Forty cabinets a year need a carrier for their power electronics, mounted on the rear 19-inch rails over 9 units of height. Everything is placed from the carrier's centre. Three supplies, 115 × 215 mm and 0.76 kg each, sit at −140, 0 and 140 mm across and 66.7 mm below centre; their M4 threads form a 50 × 150 mm rectangle. Two larger units of 1.3 and 1.1 kg, 190 × 110 mm, sit at ±105 mm and 133.35 mm above, with threads on 150 × 70 mm. All threads are 4.5 mm deep. A snap-in fuse strip, 88 × 16 mm, goes in 60 mm above centre. The units face into the cabinet, must be removable from behind, and need their cases earthed. The 1.1 kg unit runs on 15 V DC, has no mains cord, and its case is black anodised; the other four are mains-fed, in plain aluminium cases.

The five units weigh only 4.7 kg together, so a flat sheet without folds will do. I use 2.28 mm 5052, laser-cut to the standard 482.6 mm width and 399.25 mm height, with four slots for the rack screws.

Each unit is held by two M4 screws on a diagonal of its thread pattern. The heaviest puts 13 N on its pair, and ten holes replace twenty. A 6 mm screw goes 3.7 mm into the unit after passing the sheet, short of the thread's end. The screws go in from the outside. To change a unit from behind, the plate comes off its four rack screws first.

The fuse strip's window has 0.4 mm of play and sits in the band between the two rows. The plate is anodised, but the seats stay bare: metal then touches metal, which ties the cases to the earth wires in the mains-fed units' cords and carries some of their heat into the plate. The 1.1 kg unit is the exception: its own anodising insulates it from its seat, so as drawn it has no sure earth. Before it is fitted, its base must be bared in a 10 mm circle round one of the two threads in use.

The part in FreeCAD (millimetres):

```python
"""Supply plate."""

import math

import FreeCAD as App
import Part
from FreeCAD import Vector

PANEL = 2.28
CLEAR = {2: 2.4, 2.5: 2.9, 3: 3.4, 4: 4.5, 5: 5.5, 6: 7, 8: 9, 10: 11, 12: 14, 16: 18}  # clearance holes by thread
U = 44.45
RACK_W = 482.6
RACK_X = 465.1 / 2  # hole columns
RACK_SLOT = (10, 7)
RACK_GAP = 0.8  # between panels
BAYS = {  # first unit, height in units
    "power": (0, 6), "vent": (6, 2), "lower fans": (8, 2), "amplifiers": (10, 6), "upper fans": (16, 2),
    "computer": (18, 6), "plug-in supplies": (24, 3), "interface": (27, 1), "control": (28, 1),
    "lower rails": (0, 9), "upper rails": (8, 21),
    "connectors": (9, 3), "supplies": (18, 9),  # at the back
}
EAR_SCREWS = {1: (-15.875, 15.875), 2: (-38.1, 38.1), 3: (-28.575, 28.575), 6: (-95.25, 95.25), 9: (-161.925, 161.925)}  # by height in units
SEAM = 0.5
FRONT_GAP = 0.4
DC_SUPPLIES = {"Supply 5 V": -140, "Supply 24 V": 0, "Supply 36 V": 140}
DC_HOLES = (50, 150)
DC_Z = -1.5 * U
UPPER_UNITS = {"Lamp supply": -105, "Laser unit": 105}
UPPER_HOLES = (150, 70)
UPPER_Z = 3 * U
FUSE_AT = (0, 60)
FUSE_BODY = (88, 16)


def span(size, middle=0):
    return middle - size / 2, middle + size / 2


def corners(across, along):
    return [(u, v) for u in span(across) for v in span(along)]


def line(a, b):
    return Part.LineSegment(Vector(a[0], 0, a[1]), Vector(b[0], 0, b[1])).toShape()


def arc(a, b, c):
    return Part.Arc(*[Vector(x, 0, z) for x, z in (a, b, c)]).toShape()


def rounded_rectangle(width, height, r, x=0, z=0):
    x0, x1 = span(width, x)
    z0, z1 = span(height, z)
    k = r * (1 - math.sqrt(0.5))  # middle of a corner arc, from the sides
    return Part.Wire([
        line((x0 + r, z0), (x1 - r, z0)),
        arc((x1 - r, z0), (x1 - k, z0 + k), (x1, z0 + r)),
        line((x1, z0 + r), (x1, z1 - r)),
        arc((x1, z1 - r), (x1 - k, z1 - k), (x1 - r, z1)),
        line((x1 - r, z1), (x0 + r, z1)),
        arc((x0 + r, z1), (x0 + k, z1 - k), (x0, z1 - r)),
        line((x0, z1 - r), (x0, z0 + r)),
        arc((x0, z0 + r), (x0 + k, z0 + k), (x0 + r, z0)),
    ])


def slot(length, width, x, z):
    x0, x1 = span(length, x)
    z0, z1 = span(width, z)
    r = width / 2
    return Part.Wire([
        line((x0 + r, z0), (x1 - r, z0)),
        arc((x1 - r, z0), (x1, z), (x1 - r, z1)),
        line((x1 - r, z1), (x0 + r, z1)),
        arc((x0 + r, z1), (x0, z), (x0 + r, z0)),
    ])


def rack_face(units):
    """Outline of a 19-inch panel with its screw slots."""
    outline = rounded_rectangle(RACK_W, units * U - RACK_GAP, 1)
    return [outline] + [slot(*RACK_SLOT, x, z) for x in (-RACK_X, RACK_X) for z in EAR_SCREWS[units]]


def supply_screws():
    rows = ((DC_SUPPLIES, DC_HOLES, DC_Z), (UPPER_UNITS, UPPER_HOLES, UPPER_Z))
    return [(x + u, z + v) for units, holes, z in rows for x in units.values() for u, v in corners(*holes)[::3]]


wires = rack_face(BAYS["supplies"][1])
for x, z in supply_screws():
    wires.append(Part.Wire(Part.makeCircle(CLEAR[4] / 2, Vector(x, 0, z), Vector(0, 1, 0))))
wires.append(rounded_rectangle(*(size + FRONT_GAP for size in FUSE_BODY), SEAM, *FUSE_AT))

plate = Part.Face(wires, "Part::FaceMakerBullseye").extrude(Vector(0, -PANEL, 0))

result = plate
Part.show(result)
```
